An RJ45 jack needs a metal screen that shuts in its loose parts and joins the plug's screen to chassis. Take x back from the front, y from the middle, z towards the main board at 13.6.

The plastic body fills x 0.2–20.95, y ±7.74, z 0.2–13.3, and the screen slides on from the front. The mouth is 11.91 wide over z 2.8–9.63, then 6.3 wide to 11.4 and 4.06 to 12.6. Grooves beside it give room to y 6.9 at z 4.6–7.8, 6 deep. The board face has recesses 0.45 deep at x 8.7–13.1, beyond y 6.45, around 3.3 posts at x 10.8, y ±5.7. Four flutes of radius 1.45, centred 2.4 out on each post's diagonals, leave it a cross of four lobes.

The plug's screen is 11.68 wide. Chassis holes are 1.6 across at x 13.85, y ±7.9, in a 1.6 board. A spring presses the rear wall's inside, x 21.1, with 1.3 N.

Keep within 24 × 19, with a flat top for a vacuum cup. 0–70 C; 2,000,000 a year.

One blank of 0.2 mm brass, folded in a progressive die and nickel plated, can cover five faces without a joint to weld. The side walls and the top fold from the front wall, and the rear wall hangs on the top's far edge. It leaves the die open, because the body must first slide in.

Once folded shut, the rear wall's flaps lie outside the side walls, and a 1 mm lance on each side catches in a flap's eye. That makes the width 16.5. Two tabs are clinched into the body's recesses, notched to clear the posts.

In the mouth, two fingers 2.2 wide reach back into the grooves. Their crests stand a little over 0.1 in the way of a centred plug, so they wipe its screen. A plug lying on one wall pushes a finger about twice as far, which may leave a small set.

The solder tabs are 1.3 wide for the 1.6 holes, reach z 17.5 and carry a pressed bead. Relief slots end the folds at the corners.

CAD program (CadQuery, mm):

```python
"""Shield."""

from math import cos, radians, sin
import cadquery as cq

LENGTH, WIDTH, FACE = 21.3, 16, 13.3  # over the shield; FACE is the height of the board face
PLAY = 0.05
SNUG = 0.02
MOUTH_H = 6.83
FLOOR = 2.8
ROOF = FLOOR + MOUTH_H
POST_X = 10.8
TAB_X = 13.85
SHEET, SHEET_R, RELIEF, SEAM = 0.2, 0.2, 0.2, 0.12  # relief slots beside the folds
SIDE, MID, BEND = WIDTH / 2, SHEET / 2, SHEET + SHEET_R
CORNER = BEND + PLAY  # where a fold ends short of the next
FLAP_L, FLAP_Y, FLAP_R = 2.9, 7.25, 0.3
WINDOW_Y, WINDOW_Z = (6.55, 3.5, 2.25), (2.2, 9.8, 11.5)  # the mouth and its two steps
FINGER_Z, FINGER_W, FINGER_SLIT, FINGER_R, FINGER_END_R = 6.2, 2.2, 0.25, 2, 0.9
FINGER_CREST, FINGER_TIP = (3.5, 5.7), (4.7, 6.2)  # a plug's screen pushes the crest out by 0.12, with 0.8 N; by 0.23 if it lies on the wall
CLINCH_X, CLINCH_L, CLINCH_DIP, CLINCH_NOTCH_Y, CLINCH_NOTCH_R = (8.9, 12.9), 1.3, 10, 6.2, 1.3
TAB_W, TAB_TOP, TAB_R = 1.3, 17.5, 0.6
BEAD_Z, BEAD_L, BEAD_W, BEAD_H = 14.7, 3.9, 0.25, 0.12
STEP_X, STEP_Z, REAR_Z = (15.6, 17.5), 12.4, 12.6
SKIRT_X, SKIRT_Z = (7.4, 10.2, 18.2), 2.85
WRAP_Y = SIDE + PLAY + SHEET  # the rear flaps lie outside the side walls
EYE_AT, EYE, LANCE, LANCE_RISE = (19.8, 10.8), (1.2, 1.4), 1, 16


def both_sides(half):
    """An outline that is symmetric about its second axis, from its right half."""
    return half + [(-a, *rest) for a, *rest in reversed(half)]


SIDE_WALL = [  # x, z
    (0, CORNER), (BEND, CORNER), (BEND + RELIEF, SHEET + SNUG), (SKIRT_X[0] - SEAM, SHEET + SEAM),
    (SKIRT_X[1] - SEAM / 2, SKIRT_Z + SEAM), (LENGTH - BEND, SKIRT_Z + SEAM), (LENGTH - BEND, REAR_Z), (SKIRT_X[2], REAR_Z),
    (STEP_X[1], STEP_Z), (STEP_X[0], STEP_Z, MID), (STEP_X[0], FACE, MID), (TAB_X + TAB_W / 2, FACE, MID),
    (TAB_X + TAB_W / 2, TAB_TOP, TAB_R), (TAB_X - TAB_W / 2, TAB_TOP, TAB_R), (TAB_X - TAB_W / 2, FACE - BEND - RELIEF),
    (CLINCH_X[0] - RELIEF, FACE - BEND - RELIEF), (CLINCH_X[0] - RELIEF, FACE), (0, FACE)]
SKIRT = [(SKIRT_X[0], 0), (SKIRT_X[0], BEND), (SKIRT_X[1], SKIRT_Z, FLAP_R), (SKIRT_X[2], SKIRT_Z, SHEET),
         (LENGTH - CORNER, BEND), (LENGTH - CORNER, 0)]
REAR_FLAP = [(LENGTH, CORNER), (LENGTH - BEND, CORNER), (SKIRT_X[2], SKIRT_Z + BEND, SHEET), (SKIRT_X[2], REAR_Z, MID), (LENGTH, REAR_Z)]
WINDOW = both_sides([  # y, z
    (WINDOW_Y[0], WINDOW_Z[0], SHEET), (WINDOW_Y[0], WINDOW_Z[1], MID), (WINDOW_Y[1], WINDOW_Z[1], MID),
    (WINDOW_Y[1], WINDOW_Z[2], MID), (WINDOW_Y[2], WINDOW_Z[2], MID), (WINDOW_Y[2], FACE + SHEET)])
FINGER = [(MID, WINDOW_Y[0] + FINGER_SLIT + RELIEF), (MID, WINDOW_Y[0]), FINGER_CREST, FINGER_TIP]  # x, y
CLINCH = [(SIDE - MID, FACE - 1), (SIDE - MID, FACE - MID),
          (SIDE - MID - CLINCH_L * cos(radians(CLINCH_DIP)), FACE - MID - CLINCH_L * sin(radians(CLINCH_DIP)))]  # y, z


def outline(points):
    """A polygon whose corners with a third number are rounded to that radius."""
    corners = [p[:2] for p in points]
    sketch = cq.Sketch().polygon(corners + corners[:1])
    for a, b, *radius in points:
        if radius:
            sketch = sketch.reset().vertices(cq.selectors.NearestToPointSelector((a, b, 0))).fillet(radius[0])
    return sketch.reset()


def strip(path, thickness, radii):
    """The section of a strip that is bent along a mid-line, with these inside radii."""
    points = [cq.Vector(*p) for p in path]
    normals = [cq.Vector(0, 0, 1).cross(b - a).normalized() for a, b in zip(points, points[1:])]
    left, right = [], []
    for p, m, n, r in zip(points, normals[:1] + normals, normals + normals[-1:], [None, *radii, None]):
        side = (m + n) * (thickness / 2 / (1 + m.dot(n)))
        left_r, right_r = ([], []) if r is None else ([r], [r + thickness])
        if m.cross(n).z < 0:  # a bend to the right
            left_r, right_r = right_r, left_r
        left.append((p.x + side.x, p.y + side.y, *left_r))
        right.append((p.x - side.x, p.y - side.y, *right_r))
    return outline(left + right[::-1])


def wall(section, plane, shape):
    """A bent section, drawn out along its plane's normal and trimmed to an outline seen from the side."""
    trim = cq.Workplane("XZ").placeSketch(shape).extrude(-WIDTH)
    return cq.Workplane(plane).placeSketch(section).extrude(LENGTH).intersect(trim)


def shield_rear():
    """Half of the rear wall, with its flap and eye."""
    eye = (cq.Workplane("XZ", origin=(EYE_AT[0], 0, EYE_AT[1]))
           .rect(*EYE).extrude(-WIDTH).edges("|Y").fillet(SHEET / 2))
    section = strip([(LENGTH - MID, 0), (LENGTH - MID, WRAP_Y - MID), (SKIRT_X[2], WRAP_Y - MID)], SHEET, [SHEET_R])
    return wall(section, "XY", outline(REAR_FLAP)).cut(eye)


def shield_shell():
    """Half of the shield, without the rear wall and side tab that are closed on the jack."""
    # Front and side wall
    shell = wall(strip([(MID, 0), (MID, SIDE - MID), (LENGTH, SIDE - MID)], SHEET, [SHEET_R]), "XY", outline(SIDE_WALL))
    shell = shell.cut(cq.Workplane("XY", origin=(0, 0, FACE - SHEET_R - MID))
                      .box(SHEET, FLAP_Y + RELIEF, SHEET_R + MID, centered=False))

    # Front flap, the jack's top (here "floor", as z runs down to the main board) and its skirt
    flap = (cq.Workplane("XZ")
            .placeSketch(strip([(FLAP_L, FACE + MID), (MID, FACE + MID), (MID, ROOF)], SHEET, [SHEET_R]))
            .extrude(-FLAP_Y)
            .edges("|Z and >X and >Y").fillet(FLAP_R))
    floor = (cq.Workplane("XZ")
             .placeSketch(strip([(MID, WINDOW_Z[0]), (MID, MID), (LENGTH - BEND, MID)], SHEET, [SHEET_R]))
             .extrude(CORNER - SIDE))
    floor_edge = (cq.Workplane("XY", origin=(CORNER, 0, 0))
                  .box(SKIRT_X[0] - RELIEF - CORNER, SIDE, SHEET, centered=False))
    skirt = wall(strip([(0, MID), (SIDE - MID, MID), (SIDE - MID, SKIRT_Z)], SHEET, [SHEET_R]), "YZ", outline(SKIRT))
    shell = shell.union(flap).union(floor).union(floor_edge).union(skirt)

    # Mouth and finger
    shell = shell.cut(cq.Workplane("YZ").placeSketch(outline(WINDOW)).extrude(BEND))
    shell = shell.cut(cq.Workplane("YZ", origin=(0, 0, FINGER_Z))
                      .rect(2 * (WINDOW_Y[0] + FINGER_SLIT), FINGER_W + 2 * RELIEF).extrude(BEND))
    low, high = FINGER_Z - FINGER_W / 2, FINGER_Z + FINGER_W / 2
    shell = shell.union(wall(
        strip(FINGER, SHEET, [SHEET_R, FINGER_R]), "XY",
        outline([(0, low), (FINGER_TIP[0], low, FINGER_END_R), (FINGER_TIP[0], high, FINGER_END_R), (0, high)])))

    # Bead in the solder tab
    bead = (cq.Workplane("ZX", origin=(TAB_X, SIDE, BEAD_Z))
            .slot2D(BEAD_L + 2 * BEAD_H, BEAD_W + 2 * BEAD_H)
            .extrude(BEAD_H, taper=45))
    shell = shell.union(bead).cut(bead.translate((0, -SHEET, 0)))

    # Lance that latches in the rear flap's eye
    shell = shell.cut(cq.Workplane("XY", origin=(EYE_AT[0], SIDE - MID, EYE_AT[1])).box(LANCE, SHEET, LANCE))
    x, y = EYE_AT[0] + LANCE / 2, SIDE - MID
    tip = (x - LANCE * cos(radians(LANCE_RISE)), y + LANCE * sin(radians(LANCE_RISE)))
    lance = (cq.Workplane("XY", origin=(0, 0, EYE_AT[1]))
             .placeSketch(strip([(x + RELIEF, y), (x, y), tip], SHEET, [SHEET_R]))
             .extrude(LANCE / 2 - SNUG, both=True))
    return shell.union(lance)


clinch = (cq.Workplane("YZ", origin=(CLINCH_X[0], 0, 0))
          .placeSketch(strip(CLINCH, SHEET, [SHEET_R]))
          .extrude(CLINCH_X[1] - CLINCH_X[0])
          .cut(cq.Workplane("XY", origin=(POST_X, CLINCH_NOTCH_Y, FACE)).cylinder(2, CLINCH_NOTCH_R)))
rear_fold = (cq.Workplane("XZ")
             .placeSketch(strip([(LENGTH - 1, MID), (LENGTH - MID, MID), (LENGTH - MID, 1)], SHEET, [SHEET_R]))
             .extrude(CORNER - SIDE))
shield = shield_shell().union(clinch).union(rear_fold).union(shield_rear())

result = shield.mirror("XZ", union=True)
```
